Forward pressure shell of an underwater crawler, holding drives, camera, lamps and batteries. Datum: centre plane x=0, front axle y=0 (aft positive), floor z=0; mm.

- Drives seal at x=±79. Openings, inward to x=±64.5, wrap circles (y,z,r) (-41.5,122.1,25.5), (0,86,38), (54.6,92.7,25.5); 48 mm motors cross the hull at the outer two. M4 at (y,z): (-58.7,149.6), (-71.4,109.4), (-53.5,75), (-33,42.5), (33,43), (61,59), (85.9,86), (77.2,115.3), (43,130), (-9,146).
- Rear hull: joint y=96, 136 wide, z=100–228; M6 (±68,213.5), (±47,97); 3 mm dowels (±65.5,207).
- Pane 49×77×8.2: seat y=-69.5, centre z=179.5; M3 (±19,±33.5), (±21,0) from centre.
- Lamps (±47,149), front y=-78.5: bezel 22×34×2, lens 19×3, LED board 13.4; M2 13 above and below.
- Tray: runners 121×3, underside z=164; M4 (±49,208).
- Tools: M6 x=±69 (-48.5,208.5); M4 x=±60, z=220.5, y=-33,20,73; M4 upward x=±44, z=226, y=-33,73.
- Sea water 0.5 MPa; 470 N magnet pull and 25 N m per wheel; 9 kg on roof.
- 150 yearly.

The shell has to resist 0.5 MPa from outside, and its neighbours meet it on five sides. Flat walls would bend, so roof, keel and flanks are crowned. The underside below the motors stays flat, though: about 100 mm long and 130 mm wide between the side flanges, it thins from 9 mm in front to 6 mm aft. Taken as a 6 mm plate clamped all round, it bears 0.41 × 0.5 × 100² / 6² = 57 MPa in bending, about a third of the 165 MPa or so at which A356-T6 yields; corners and openings see more and need a pressure test.

Investment casting in A356 forms the crowned walls, side flanges, lamp pads and tool bosses together, with tooling that 150 a year can bear. Seats, grooves and threads are then milled. The side flanges are 14 mm thick, which leaves metal behind M4 threads 7.5 mm deep.

Inside, a ledge and a guide on each flank leave 3.5 mm for the tray's 3 mm runners. A 50 mm high passage clears each 48 mm motor.

The sight opening is 31 × 58 mm, waisted to 26 mm at mid-height. That lets the pane's seal pass inside the two middle screws, so no thread lies within the sealed area.

CAD program (CadQuery, mm):

```python
"""Front hull."""

import math
import cadquery as cq


def polar(r, angle, centre=(0, 0)):
    return centre[0] + r * math.cos(math.radians(angle)), centre[1] + r * math.sin(math.radians(angle))


def pairs(points):
    """Each point and its twin on the other side of x = 0."""
    return [(way * x, y) for x, y in points for way in (1, -1)]


AXLE_Z = 86
AXLE = (0, AXLE_Z)
ROOF_Z, KEEL_Z, WAIST_Z, HULL_HALF = 228, 100, 170, 68
ROOF_R, KEEL_R, FLANK_R, SHOULDER_R, BILGE_R = 200, 350, 140, 28, 34
WALL = 6
JOINT_Y, BLEND = 96, 2
LUGS = [(68, 213.5, 32), (47, 97, -62)]  # x, z, and the way that the lug points
LUG_R = 7.5
LUG_ROOT = 11.5
FRONT_LUG_T = 13.5
DOWEL_D = 3
DOWEL_AT = (65.5, 207)
GROOVE_W = 2.4
GROOVE_H = 1.35
THIN_GROOVE_W = 2
THIN_GROOVE_H = 1.15
NOSE_Y, NOSE_R, NOSE_EDGE_R = -81, 220, 5
NOSE_ROWS = [(-43, 0, 0, 0), (-57, 1.6, 1, 2), (-70, 4.8, 2.8, 5), (-83, 9, 5.6, 9)]  # y, and how far flank, roof and keel draw in
NOSE_INSIDE_Y, WINDOW_PAD_Y = -65, -60
PIVOT_BOSS, PIVOT_BOSS_D, PIVOT_BOSS_X = (-48.5, 208.5), 23, 69
RAIL_BOSS_YS, RAIL_BOSS_Z, RAIL_BOSS_D, RAIL_BOSS_X, STRAP_HOLE_X = (-33, 20, 73), 220.5, 11, 60, 44
RIB_X, RIB_Z, TRAY_SCREW = 43, 203, (49, 208)
LEDGE_X, LEDGE_Z, LEDGE_H, GUIDE_H, RUNNER_T, RUNNER_PLAY = 57, 164, 6, 4, 3, 0.5  # each runner of the tray lies between a ledge and a guide
GUIDE_Z = LEDGE_Z + RUNNER_T + RUNNER_PLAY
WINDOW_Z = 179.5
WINDOW_W = 49
WINDOW_H = 77
WINDOW_R = 6
WINDOW_SEAT_Y = -69.5
WINDOW_PLAY = 0.4
SIGHT_W, SIGHT_H, SIGHT_R, SIGHT_LAND, SIGHT_WAIST_R = 31, 58, 5, 1.9, 8
CORNER_SCREWS, MIDDLE_SCREWS = pairs([(19, 33.5), (19, -33.5)]), pairs([(21, 0)])
WINDOW_SCREWS = CORNER_SCREWS + MIDDLE_SCREWS
LAMP_X, LAMP_Z, LAMP_Y, LAMP_PAD = 47, 149, -78.5, 1.5
BEZEL_W = 22
BEZEL_H = 34
BEZEL_END_R = 7
BEZEL_T = 2
BEZEL_SCREW = 13
LENS_D, LENS_T, LED_D, LED_DEPTH, LAMP_LEAD_D = 19, 3, 13.4, 4, 7.5  # the lamp's plug passes the hole for its lead
LAMPS = pairs([(LAMP_X, LAMP_Z)])
LENS_Y = LAMP_Y + BEZEL_T + LENS_T
MODULE = 1
PINION_TEETH = 40
GEAR_TEETH = 70
MOTOR_DIST = MODULE * (PINION_TEETH + GEAR_TEETH) / 2
FRONT_ANGLE, REAR_ANGLE = 139, 7  # the left motor lies ahead of the axle, the right one behind it
FRONT_MOTOR, REAR_MOTOR = polar(MOTOR_DIST, FRONT_ANGLE, AXLE), polar(MOTOR_DIST, REAR_ANGLE, AXLE)
FLANGE_X, FLANGE_T, FLANGE_EDGE_R, CHEEK_X, CHEEK_INSET, CHEEK_EDGE_R, BELLY_BLEND = 79, 14, 2, 58.5, 11, 12, 5
FLANGE_ROUNDS = [(*FRONT_MOTOR, 38.5), (-25, 57, 22), (27, 55, 19), (*REAR_MOTOR, 36.5)]
CHEEK_ROUNDS = [(*FRONT_MOTOR, 30), (-25, 57, 19.5), (27, 55, 16.5), (*REAR_MOTOR, 29)]
BELLY_ROUNDS = [(*FRONT_MOTOR, 34), (*REAR_MOTOR, 31)]
TUNNEL_ROUNDS = [(*FRONT_MOTOR, 25), (*REAR_MOTOR, 25)]
OPENING_ROUNDS = [(*FRONT_MOTOR, 25.5), (*AXLE, 38), (*REAR_MOTOR, 25.5)]
GEAR_POCKET_X = 64.5
PLATE_SCREWS = [polar(32.5, 122, FRONT_MOTOR), polar(32.5, 203, FRONT_MOTOR), (-53.5, 75), (-33, 42.5), (33, 43), (61, 59),
                polar(32, -12, REAR_MOTOR), polar(32, 45, REAR_MOTOR), (43, 130), (-9, 146)]
PRESS = 0.02
PITCH = {2: 0.4, 3: 0.5, 4: 0.7, 6: 1}
THREAD_DEPTH = {"hull": 11.5, "dowel": 6, "plate": 7.5, "window": 6, "bezel": 5, "pivot": 10, "rail": 7, "strap": 5, "tray": 8.5}


def across(y, x=0, z=0):
    """The plane across the hull at y, facing forward: a sketch's x and y are x and z."""
    return cq.Workplane("XZ", origin=(x, y, z))


def astern(y):
    """The same, facing aft: a sketch's x is -x."""
    return cq.Workplane(cq.Plane((0, y, 0), (-1, 0, 0), (0, 1, 0)))


def side(x):
    """The plane along the hull at x, facing left: a sketch's x and y are y and z."""
    return cq.Workplane("YZ", origin=(x, 0, 0))


def level(z):
    return cq.Workplane("XY", origin=(0, 0, z))


def traced(plane, arcs):
    """An outline of arcs (x, y, r, first angle, last angle), with straight lines between those that do not touch."""
    x, y, r, a, _ = arcs[0]
    at = polar(r, a, (x, y))
    plane = plane.moveTo(*at)
    for x, y, r, a, b in arcs:
        start, end = polar(r, a, (x, y)), polar(r, b, (x, y))
        if math.dist(at, start) > 1e-6:
            plane = plane.lineTo(*start)
        plane = plane.threePointArc(polar(r, (a + b) / 2, (x, y)), end)
        at = end
    return plane.close()


def belt(plane, rounds, grow=0):
    """The outline that a taut band takes round circles (x, y, r), listed anticlockwise."""
    rounds = [(x, y, r + grow) for x, y, r in rounds]
    nexts = rounds[1:] + rounds[:1]
    ways = [math.degrees(math.atan2(y1 - y0, x1 - x0) - math.acos((r0 - r1) / math.hypot(x1 - x0, y1 - y0))) for (x0, y0, r0), (x1, y1, r1) in zip(rounds, nexts)]
    return traced(plane, [(*rounds[k], ways[k - 1], ways[k - 1] + (ways[k] - ways[k - 1]) % 360) for k in range(len(rounds))])


def rounded_rect(plane, w, h, r, grow=0):
    return belt(plane, [(sx * (w / 2 - r), sy * (h / 2 - r), r) for sx, sy in ((1, 1), (-1, 1), (-1, -1), (1, -1))], grow)


def oval(plane, grow=0):
    """A lamp bezel's outline, of four arcs."""
    a, b, r = BEZEL_H / 2 + grow, BEZEL_W / 2 + grow, BEZEL_END_R + grow
    flank_r = ((a - r) ** 2 + b * b - r * r) / (2 * (b - r))
    x, y = polar(r, math.degrees(math.atan2(a - r, flank_r - b)), (0, a - r))
    return (plane.moveTo(x, -y).threePointArc((b, 0), (x, y)).threePointArc((0, a), (-x, y))
            .threePointArc((-b, 0), (-x, -y)).threePointArc((0, -a), (x, -y)).close())


def lofted(outlines, ruled=False):
    return cq.Workplane(obj=cq.Solid.makeLoft([outline.val() for outline in outlines], ruled).clean())


def joined(body, tool):
    """The union of two bodies, with the edges selected that neither had before."""
    union = body.union(tool)
    old = body.edges().vals() + tool.edges().vals()
    return union.newObject(cq.Compound.makeCompound(union.edges().vals()).cut(*old).Edges())


def turned(points):
    """A solid about z through corners (diameter, z)."""
    return cq.Workplane("XZ").polyline([(d / 2, z) for d, z in points]).close().revolve(360, (0, 0, 0), (0, 1, 0)).val()


def bored(plane, points, hole):
    """The same turned hole at each point of a face."""
    return cq.Compound.makeCompound(plane.pushPoints(points).eachpoint(lambda loc: hole.moved(loc), True).vals())


def drilled(plane, points, d, depth):
    """Plain holes into a face."""
    return bored(plane, points, turned([(0, 0), (0, -depth), (d, -depth), (d, 0)]))


def tapped(plane, points, d, depth):
    """Blind threads into a face, with the tap drill's end below them."""
    core, deep = d - PITCH[d], depth + 1.5 * PITCH[d] + 0.3
    return bored(plane, points, turned([(0, 0), (0, -deep - 0.18 * core), (core, -deep), (core, -depth), (d, -depth), (d, 0)]))


def bearing(p, q):
    return math.degrees(math.atan2(q[1] - p[1], q[0] - p[0]))


def meet(p, r, q, s):
    """The point r from p and s from q, on the right of the way from p to q."""
    d = math.dist(p, q)
    return polar(r, bearing(p, q) - math.degrees(math.acos((r * r + d * d - s * s) / (2 * r * d))), p)


def hull_section(plane, inset=0, narrow=0, drop=0, lift=0):
    roof, keel = (0, ROOF_Z - drop - ROOF_R), (0, KEEL_Z + lift + KEEL_R)
    flank = (HULL_HALF - narrow - FLANK_R, WAIST_Z)
    roof_r, keel_r, flank_r = ROOF_R - inset, KEEL_R - inset, FLANK_R - inset
    shoulder_r, bilge_r = SHOULDER_R - inset, BILGE_R - inset - narrow / 3
    shoulder = meet(roof, roof_r - shoulder_r, flank, flank_r - shoulder_r)
    bilge = meet(flank, flank_r - bilge_r, keel, keel_r - bilge_r)
    keel_end, flank_start = bearing(keel, bilge), bearing(flank, bilge)
    flank_end, roof_start = bearing(flank, shoulder), bearing(roof, shoulder)
    right = [(*bilge, bilge_r, keel_end, flank_start),
             (*flank, flank_r, flank_start, flank_end),
             (*shoulder, shoulder_r, flank_end, roof_start)]
    left = [(-x, y, r, 180 - b, 180 - a) for x, y, r, a, b in reversed(right)]
    return traced(plane, [(*keel, keel_r, -180 - keel_end, keel_end), *right, (*roof, roof_r, roof_start, 180 - roof_start), *left])


def lug_outlines(plane):
    for x, z, angle in LUGS:
        for way in (1, -1):
            centre, turn = (way * x, z), 90 + way * (angle - 90)
            root = polar(-LUG_ROOT, turn, centre)
            plane = (plane.moveTo(*polar(LUG_R, turn - 90, root)).lineTo(*polar(LUG_R, turn - 90, centre))
                     .threePointArc(polar(LUG_R, turn, centre), polar(LUG_R, turn + 90, centre))
                     .lineTo(*polar(LUG_R, turn + 90, root)).close())
    return plane


LUG_HOLES = pairs([(x, z) for x, z, _ in LUGS])


def front_skin():
    """The front hull's outside as one solid."""
    flanges = belt(side(FLANGE_X - FLANGE_T), FLANGE_ROUNDS).extrude(FLANGE_T)
    flanges = flanges.faces("<X").edges().fillet(FLANGE_EDGE_R).mirror("YZ", union=True)
    cheeks = lofted([belt(side(FLANGE_X - FLANGE_T), CHEEK_ROUNDS), belt(side(CHEEK_X), CHEEK_ROUNDS, -CHEEK_INSET)], ruled=True)
    cheeks = cheeks.faces("<X").edges().fillet(CHEEK_EDGE_R).mirror("YZ", union=True)

    skin = lofted([hull_section(across(y), 0, *rest) for y, *rest in NOSE_ROWS])
    skin = skin.intersect(level(KEEL_Z - 1).moveTo(0, NOSE_Y + NOSE_R).circle(NOSE_R).extrude(ROOF_Z))
    skin = skin.faces("<Y").edges().fillet(NOSE_EDGE_R)
    skin = skin.union(hull_section(across(JOINT_Y)).extrude(JOINT_Y - NOSE_ROWS[0][0]))

    belly = belt(side(1 - FLANGE_X), BELLY_ROUNDS).extrude(2 * (FLANGE_X - 1))
    skin = joined(skin, belly).fillet(BELLY_BLEND)
    skin = joined(skin, flanges).fillet(BLEND)
    for x, z in LAMPS:
        pad = lofted([oval(across(LAMP_Y + back, x, z), LAMP_PAD + back / 8) for back in (0, 12)], ruled=True)
        skin = joined(skin, pad).fillet(LAMP_PAD)

    pivot = side(-PIVOT_BOSS_X).moveTo(*PIVOT_BOSS).circle(PIVOT_BOSS_D / 2).extrude(2 * PIVOT_BOSS_X)
    skin = joined(skin, pivot).fillet(BLEND)

    r = RAIL_BOSS_D / 2
    rails = side(-RAIL_BOSS_X).moveTo(RAIL_BOSS_YS[1], RAIL_BOSS_Z).circle(r)
    for y in RAIL_BOSS_YS[::2]:
        rails = (rails.moveTo(y - r, RAIL_BOSS_Z).threePointArc((y, RAIL_BOSS_Z - r), (y + r, RAIL_BOSS_Z))
                 .lineTo(y + r, RAIL_BOSS_Z + r).lineTo(y - r, RAIL_BOSS_Z + r).close())
    rails = rails.extrude(2 * RAIL_BOSS_X)
    skin = joined(skin, rails).filter(lambda e: e.Center().y > 0).fillet(BLEND)

    skin = joined(skin, cheeks).filter(lambda e: abs(e.Center().x) < FLANGE_X - FLANGE_T - 0.01).fillet(BLEND)
    lugs = lug_outlines(across(JOINT_Y)).extrude(FRONT_LUG_T)
    return joined(skin, lugs).edges("|Y").filter(lambda e: e.Center().z > WAIST_Z).fillet(BLEND)


def main_room():
    """The hollow, with a ledge and a guide on each side for the tray's runners, and two ribs behind the tool bosses"""
    length = JOINT_Y - NOSE_ROWS[0][0]
    room = hull_section(across(JOINT_Y), WALL).extrude(length)
    smooth = room.edges("|Y").vals()
    room = room.cut(across(JOINT_Y).pushPoints(pairs([(LEDGE_X + 10, LEDGE_Z - LEDGE_H / 2)])).rect(20, LEDGE_H).extrude(length))
    room = room.cut(across(JOINT_Y).pushPoints(pairs([(LEDGE_X + 10, GUIDE_Z + GUIDE_H / 2)])).rect(20, GUIDE_H).extrude(length))
    room = room.cut(across(JOINT_Y).pushPoints(pairs([(RIB_X + 20, RIB_Z + 20)])).rect(40, 40).extrude(length))
    return room.edges("|Y").filter(lambda e: min(e.distance(other) for other in smooth) > 0.01).fillet(1)


def front_room():
    """What the front hull's cores leave hollow"""
    room = lofted([hull_section(across(y), WALL, *rest) for y, *rest in NOSE_ROWS[:3]], ruled=True)
    room = room.cut(across(NOSE_INSIDE_Y).rect(2 * FLANGE_X, 2 * ROOF_Z).extrude(20))
    room = room.faces("<Y").edges().fillet(BLEND)
    low, high = LEDGE_Z - LEDGE_H, GUIDE_Z + GUIDE_H
    for x, z in pairs([(LEDGE_X + 10, (low + high) / 2)]):
        room = room.cut(rounded_rect(across(0, x, z), 22, high - low + 3, 2).extrude(-NOSE_Y))
    for x, z in pairs([(RIB_X + 20, RIB_Z + 20)]):
        room = room.cut(rounded_rect(across(0, x, z), 43, 43, 2).extrude(-NOSE_Y))
    room = room.union(main_room())
    room = room.cut(rounded_rect(across(WINDOW_PAD_Y, 0, WINDOW_Z), WINDOW_W, WINDOW_H, WINDOW_R, 2).extrude(10))
    return room.union(belt(side(-FLANGE_X), TUNNEL_ROUNDS).extrude(2 * FLANGE_X))


def sight(plane, grow=0):
    """The opening behind the pane. It is waisted, so that the seal passes well inside the two middle screws."""
    x, y, r = SIGHT_W / 2 - SIGHT_R, SIGHT_H / 2 - SIGHT_R, SIGHT_R + grow
    screw_x = MIDDLE_SCREWS[0][0]
    lean = math.degrees(math.acos((screw_x - x) / (SIGHT_WAIST_R + SIGHT_R)))
    waist_y = (SIGHT_WAIST_R + SIGHT_R) * math.sin(math.radians(lean))
    half = [(x, -y, r, -90, 0), (x, -waist_y, r, 0, lean),
            (screw_x, 0, SIGHT_WAIST_R - grow, 180 + lean, 180 - lean),
            (x, waist_y, r, -lean, 0), (x, y, r, 0, 90)]
    return traced(plane, half + [(-cx, -cy, cr, a + 180, b + 180) for cx, cy, cr, a, b in half])


def make_front_hull():
    hull = front_skin().cut(front_room())

    # Window
    seat = across(WINDOW_SEAT_Y, 0, WINDOW_Z)
    hull = hull.cut(rounded_rect(seat, WINDOW_W, WINDOW_H, WINDOW_R, WINDOW_PLAY).extrude(12))
    hull = hull.cut(sight(across(WINDOW_PAD_Y, 0, WINDOW_Z)).extrude(12))
    groove = sight(across(WINDOW_SEAT_Y, 0, WINDOW_Z), SIGHT_LAND + THIN_GROOVE_W / 2)
    hull = hull.cut(sight(groove, SIGHT_LAND - THIN_GROOVE_W / 2).extrude(-THIN_GROOVE_H))
    hull = hull.cut(tapped(across(WINDOW_SEAT_Y), [(x, WINDOW_Z + z) for x, z in WINDOW_SCREWS], 3, THREAD_DEPTH["window"]))

    # Lamps
    seat_d, land_d = LENS_D + 0.2, LENS_D + 0.2 - 2 * THIN_GROOVE_W
    lens_hole = turned([(0, LENS_T), (0, -12), (LAMP_LEAD_D, -12), (LAMP_LEAD_D, -LED_DEPTH), (LED_D + 0.2, -LED_DEPTH), (LED_D + 0.2, 0),
                        (land_d, 0), (land_d, -THIN_GROOVE_H), (seat_d, -THIN_GROOVE_H), (seat_d, LENS_T)])
    for x, z in LAMPS:
        hull = hull.cut(oval(across(LAMP_Y, x, z), 0.2).extrude(-BEZEL_T))
        hull = hull.cut(bored(across(LENS_Y), [(x, z)], lens_hole))
        hull = hull.cut(tapped(across(LAMP_Y + BEZEL_T), [(x, z + BEZEL_SCREW), (x, z - BEZEL_SCREW)], 2, THREAD_DEPTH["bezel"]))

    # Side openings and tool bosses
    cuts = cq.Compound.makeCompound([
        belt(side(GEAR_POCKET_X), OPENING_ROUNDS).extrude(FLANGE_X - GEAR_POCKET_X).val(),
        tapped(side(FLANGE_X), PLATE_SCREWS, 4, THREAD_DEPTH["plate"]),
        tapped(side(PIVOT_BOSS_X), [PIVOT_BOSS], 6, THREAD_DEPTH["pivot"]),
        tapped(side(RAIL_BOSS_X), [(y, RAIL_BOSS_Z) for y in RAIL_BOSS_YS], 4, THREAD_DEPTH["rail"]),
        tapped(level(RAIL_BOSS_Z + RAIL_BOSS_D / 2), [(STRAP_HOLE_X, y) for y in RAIL_BOSS_YS[::2]], 4, THREAD_DEPTH["strap"]),
    ])
    hull = hull.cut(cuts).cut(cuts.mirror("YZ"))

    # Joint
    groove = hull_section(across(JOINT_Y), WALL / 2 - GROOVE_W / 2)
    hull = hull.cut(hull_section(groove, WALL / 2 + GROOVE_W / 2).extrude(GROOVE_H))
    hull = hull.cut(drilled(astern(JOINT_Y), LUG_HOLES[:2], 6, FRONT_LUG_T))
    hull = hull.cut(tapped(astern(JOINT_Y), LUG_HOLES[2:], 6, THREAD_DEPTH["hull"]))
    hull = hull.cut(drilled(astern(JOINT_Y), pairs([DOWEL_AT]), DOWEL_D - PRESS, THREAD_DEPTH["dowel"]))
    return hull.cut(tapped(astern(JOINT_Y), pairs([TRAY_SCREW]), 4, THREAD_DEPTH["tray"]))


result = make_front_hull()
```
